- Screwed lid with a window, over the display of an outdoor gas flowmeter. It comes off with a bar spanner to reach the keys. Distances run outward from its rim.
- Housing: a shoulder stops the rim at 0. An O-ring of 2 mm cord sits at 1.3 to 4 mm, on a root of 87.8 mm. A male M90 x 2 thread runs from 8 to 20 mm.
- A lock screw's 7 mm head presses on the rim, centred 53.3 mm from the axis.
- Glass, 78 x 8 mm, in a silicone cup of 81 mm, whose lip is 1.2 mm thick when squeezed. A ring, M90 x 2 and 10 mm long, clamps it from behind and must stop 5 mm short of the cup's seat.
- Display: 62 mm across, reaching 25.1 mm; 34 x 19 mm must show.
- Room: 60 mm outward.
- Pull: 350 N sideways at the outer end.
- IP65, -20 to 45 °C; 2,000 a year.

This lid seals to the housing, clamps the glass and gives a spanner its hold. At 2,000 a year I die-cast it in A380, with 0.5 mm of stock on the turned faces, then powder coat it.

One M90 x 2 thread, from 7 to 28 mm, takes both the housing and the glass ring. The ring stops on a step at 31 mm and the cup's seat lies at 36 mm, so metal sets the squeeze. The glass then starts at 26.8 mm, 1.7 mm clear of the display.

The 91 mm seal bore leaves 1.6 mm for the 2 mm cord: 20% squeeze. The rim is 102 mm across, so it overlaps the lock screw's head by 1.2 mm.

A 53 mm opening shows the whole 34 x 19 mm. The crest, at 45 mm, stands 10 mm proud of the glass and keeps flat objects off it. Two 10 mm bars in the dish take the spanner, and 36 flutes give grip.

The pull tips the lid with 350 x 45 / 90 = 175 N at opposite sides of the thread, a light load. To come off, the lid must travel 25.1 mm to clear the housing's thread and the display. Its outer end then stands at 45 + 25.1 = 70.1 mm, so the 60 mm of room is missed by 10.1 mm. A shorter lid can't mend this: the cup's seat alone, at 36 mm, would travel out to 61.1 mm. The room must grow to 75 mm before the lid is made.

The model, in build123d:

```python
"""Front cover."""

from functools import cache
from build123d import *

PITCH = {3: 0.5, 4: 0.7, 5: 0.8, 18: 1.5, 20: 1.5, 24: 1.5, 90: 2}
STOCK = 0.5  # on machined faces of die castings
COVER_THREAD = 90
SEAL_BORE = 91
RELIEF_W = 3
COVER_D, COVER_H, BAND_H, CREST_D, DISH_D, DISH_H, WINDOW_D = 102, 45, 27, 85, 77, 6, 53
FLUTES = 40
BAR_W = 10
BAR_R = 31
FLUTE_ROWS = [(BAND_H + 2, 48.8, 2.6), (COVER_H - 7, 46, 3.3), (COVER_H, 41, 3.7)]  # height, root radius, width
THREAD_Z, STEP_Z, SEAT_Z, TROUGH_R, TROUGH_H = 7, 31, 36, 34.5, 4.5
GLASS_SEAT_D = 81
COVER_MOUTH = [(SEAL_BORE / 2 + 0.6, 0), (SEAL_BORE / 2, 1.2), (SEAL_BORE / 2, THREAD_Z)]
GLASS_SEAT = [(GLASS_SEAT_D / 2, STEP_Z), (GLASS_SEAT_D / 2, SEAT_Z), (WINDOW_D / 2, SEAT_Z),
              (WINDOW_D / 2, COVER_H - DISH_H + 1)]
COVER_RELIEF = (COVER_THREAD / 2 + 0.3, STEP_Z - RELIEF_W, RELIEF_W)
ON_BASE = (Align.CENTER, Align.CENTER, Align.MIN)


def revolved(*outline):
    """An outline of (radius, height) turned about z; a third number rounds that corner."""
    with BuildPart() as p:
        with BuildSketch(Plane.XZ) as s:
            Polygon(*[corner[:2] for corner in outline], align=None)
            for r, z, radius in (corner for corner in outline if len(corner) == 3):
                fillet(s.vertices().sort_by_distance((r, z))[0], radius)
        revolve(axis=Axis.Z)
    return p.part


@cache
def cover_outside():
    """A dished cap with a fluted shoulder and two bars for a spanner."""
    r, floor = COVER_D / 2, COVER_H - DISH_H
    with BuildPart() as flute:
        for z, root, width in FLUTE_ROWS:
            with BuildSketch(Plane.XY.offset(z)), Locations((root, 0)):
                RectangleRounded(r + 2 - root, width, 1, align=(Align.MIN, Align.CENTER))
        loft(ruled=True)
    with BuildPart() as p:
        add(revolved((0, -STOCK), (r, -STOCK), (r - 0.4, BAND_H), (r - 1.2, BAND_H + 1), (r - 2.5, COVER_H - 5, 4), (CREST_D / 2, COVER_H),
                     (DISH_D / 2, COVER_H), (WINDOW_D / 2 + 1, floor), (0, floor)))
        with BuildSketch(Plane.XY.offset(floor)), PolarLocations(BAR_R - 1, 2):
            RectangleRounded(CREST_D / 2 - BAR_R + 1, BAR_W + 1, 1.5, align=(Align.MIN, Align.CENTER))
        extrude(amount=DISH_H, taper=5)
        with Locations(*[Rot(0, 0, half + (k + 0.5) * 360 / FLUTES) for half in (0, 180) for k in range(1, FLUTES // 2 - 1)]):
            add(flute.part, mode=Mode.SUBTRACT)
    return p.part


def cover_hollow(window):
    """The inside as cast; a trough thins the wall under the crest."""
    core, side, seat = (COVER_THREAD - PITCH[COVER_THREAD]) / 2 - STOCK, GLASS_SEAT_D / 2 - STOCK, SEAT_Z - STOCK
    with BuildPart() as p:
        with BuildSketch(Plane.XZ) as s:
            Polygon((0, -STOCK), (SEAL_BORE / 2 - STOCK, -STOCK), (SEAL_BORE / 2 - 0.8, THREAD_Z - 2), (core, THREAD_Z - STOCK),
                    (core - 0.5, STEP_Z - STOCK), (side, STEP_Z - STOCK), (side - 0.6, seat + TROUGH_H), (TROUGH_R + 3, seat + TROUGH_H),
                    (TROUGH_R, seat), (0, seat), align=None)
            fillet([v for v in s.vertices() if v.X > 0 and v.Y > 0], 1)
        revolve(axis=Axis.Z)
        if window:
            with Locations((0, 0, seat)):
                Cone(WINDOW_D / 2 - STOCK, WINDOW_D / 2 - 0.8, COVER_H - DISH_H - seat, align=ON_BASE)
    return p.part


window = True

bore = [(0, -1), (COVER_D, -1), (COVER_D, 0), *COVER_MOUTH, (COVER_THREAD / 2, THREAD_Z), (COVER_THREAD / 2, STEP_Z)]
bore += GLASS_SEAT if window else []
root, z, width = COVER_RELIEF
with BuildPart() as p:
    add(cover_outside())
    add(cover_hollow(window), mode=Mode.SUBTRACT)
    add(revolved(*bore, (0, bore[-1][1])), mode=Mode.SUBTRACT)
    with Locations((0, 0, z)):
        Cylinder(root, width, align=ON_BASE, mode=Mode.SUBTRACT)

result = p.part
```
